- Last gear of a reduction and the shaft end that carries a robot's wheel.
- Datum: output axis; z from the gearbox's middle.
- Driver: nylon, 15 teeth, module 0.5, shifted +0.2 module, 11.25 mm away, up to z = 7.7; ratio 2:1.
- A loose gear on the same axis ends at z = 5.4.
- A steel spindle, 2 mm, comes from inside and must stay fixed in this piece, ending at z = 12.
- Case: inner face at z = 8.1, bearing bore 5.6 mm up to z = 10.
- Wheel socket: for a 5.4 mm shaft with flats 3.7 mm apart, tip at z = 18.4; pressed on with about 40 N.
- Load: 6 N at z = 30.5 and 0.078 N m, 90 rpm.
- 40,000 per year.

Gear and shaft are one acetal moulding, so no joint has to carry the 0.078 N m between them. The gear has 30 teeth, 2.2 mm wide. 0.078 / 0.0075 = 10.4 N gives about 32 MPa at their roots.

A collar of 7.4 mm bears on the case with 0.1 mm of play and keeps the teeth off it. The flats start at z = 10.2, just outside the bearing. There the wheel load bends the shaft with 6 x 20.3 = 122 N mm, about 12 MPa.

The spindle is pressed 6.5 mm deep into a 1.94 mm bore. A solid floor 2 mm thick takes its thrust when a wheel is pushed on. Beyond the floor, a 1.5 mm hole from the tip keeps the section even. The gate sits in a pocket 0.6 mm deep, so its stub cannot touch the loose gear below.

CAD program (CadQuery, mm):

```python
"""Output gear."""

from math import acos, cos, degrees, pi, radians, sin, tan
import cadquery as cq

PIN_DRAFT = 0.6
CASE_T = 18.8
CASE_FLOOR = 1.3
JOURNAL_H = 0.6
PIN_D = 2
SPINDLE_TOP = 12
PIN_PRESS = 0.06
END_PLAY = 0.1
BORE_LEAD_IN = 0.3
SHAFT_D, SHAFT_FLATS, SHAFT_TIP, SHAFT_HOLE = 5.4, 3.7, 18.4, 1.5
THRUST_D, THRUST_T, SPINDLE_FLOOR = 7.4, 1, 2
MODULE, PRESSURE_ANGLE, BACKLASH, ROOT_R = 0.5, 20, 0.1, 0.15
SLOW_TEETH = 30
SLOW_SHIFT = 0.2
ADDENDUM = 0.95
DEDENDUM = 1.3
OUTPUT_BASE = 5.5
OUTPUT_W = 2.2
GATE_POCKET_X, GATE_POCKET_D, GATE_POCKET_H = 3, 2.2, 0.6  # sinks the gate's vestige under the output gear's thrust face
ROOM_Z = CASE_T / 2 - CASE_FLOOR
FLATS_FROM = CASE_T / 2 + JOURNAL_H + 0.2


def polar(radius, angle):
    return radius * cos(radians(angle)), radius * sin(radians(angle))


def flatted(diameter, flats, height):
    """A round bar with two flats that face y."""
    bar = cq.Workplane("XY").circle(diameter / 2).extrude(height)
    return bar.intersect(cq.Workplane("XY").rect(diameter + 1, flats).extrude(height))


def cored_hole(diameter, depth):
    """A hole that widens along +z by the draft of its core pin."""
    return cq.Workplane(obj=cq.Solid.makeCone(diameter / 2, diameter / 2 + depth * tan(radians(PIN_DRAFT)), depth))


def tooth_half_angle(teeth, shift, radius, thinning):
    """Half of an involute tooth's thickness at that radius, in radians; thinning is its share of the backlash."""
    pressure = radians(PRESSURE_ANGLE)
    roll = acos(min(1, MODULE * teeth / 2 * cos(pressure) / radius))
    return (pi / 2 + 2 * shift * tan(pressure) - thinning / MODULE) / teeth + tan(pressure) - pressure - tan(roll) + roll


def spur(teeth, shift, width, addendum=ADDENDUM, thinning=BACKLASH / 2):
    """An involute spur gear with rounded roots, with a tooth on +x."""
    pitch = MODULE * teeth / 2
    root, tip = pitch - MODULE * (DEDENDUM - shift), pitch + MODULE * (addendum + shift)
    foot = pitch * cos(radians(PRESSURE_ANGLE))
    end = tip + 0.02
    middle = (foot + end - 0.02) / 2

    def flank(way, radius):
        return polar(radius, way * (180 / teeth - degrees(tooth_half_angle(teeth, shift, radius, thinning))))

    gap = (
        cq.Workplane("XY")
        .moveTo(*flank(-1, root))
        .lineTo(*flank(-1, foot))
        .threePointArc(flank(-1, middle), flank(-1, end))
        .lineTo(tip + MODULE, 0)
        .lineTo(*flank(1, end))
        .threePointArc(flank(1, middle), flank(1, foot))
        .lineTo(*flank(1, root))
        .close()
        .extrude(width)
        .edges("|Z and <X")
        .fillet(ROOT_R)
    )
    return (
        cq.Workplane("XY")
        .circle(tip)
        .extrude(width)
        .polarArray(0, 180 / teeth, 360, teeth)
        .eachpoint(lambda loc: gap.val().moved(loc), combine="cut")
    )


def pin_bore(diameter, mouth, depth):
    """A bore along z from its mouth, with a lead-in."""
    section = [(0, 0), ((diameter + BORE_LEAD_IN) / 2, 0), (diameter / 2, BORE_LEAD_IN), (diameter / 2, depth), (0, depth)]
    return (
        cq.Workplane("XZ")
        .polyline([(r, mouth + z) for r, z in section])
        .close()
        .revolve(360, (0, 0), (0, 1))
    )


def shaft_end(base, spindle_end):
    """The TT output shaft, 5.4 with flats 3.7 apart, from base out to its tip, with the collar that bears inside the case.
    It is cored from the tip down to a floor, which takes the spindle's thrust when a wheel is pushed on."""
    shaft = (
        flatted(SHAFT_D, SHAFT_FLATS, SHAFT_TIP - FLATS_FROM)
        .faces(">Z")
        .edges()
        .chamfer(0.3)
        .translate((0, 0, FLATS_FROM))
    )
    journal = cq.Workplane("XY", origin=(0, 0, base)).circle(SHAFT_D / 2).extrude(FLATS_FROM - base)
    collar = cq.Workplane("XY", origin=(0, 0, ROOM_Z - END_PLAY)).circle(THRUST_D / 2).extrude(-THRUST_T)
    floor = spindle_end + SPINDLE_FLOOR
    core = cored_hole(SHAFT_HOLE, SHAFT_TIP - floor).translate((0, 0, floor))
    return shaft.union(journal).union(collar).cut(core)


gate_pocket = cq.Workplane(
    obj=cq.Solid.makeCone(
        GATE_POCKET_D / 2, GATE_POCKET_D / 2 - 0.2, GATE_POCKET_H, pnt=cq.Vector(GATE_POCKET_X, 0, OUTPUT_BASE)
    )
)

gear = (
    spur(SLOW_TEETH, -SLOW_SHIFT, OUTPUT_W)
    .translate((0, 0, OUTPUT_BASE))
    .union(shaft_end(OUTPUT_BASE + OUTPUT_W, SPINDLE_TOP))
    .cut(pin_bore(PIN_D - PIN_PRESS, OUTPUT_BASE, SPINDLE_TOP - OUTPUT_BASE))
    .cut(gate_pocket)
)

result = gear
```
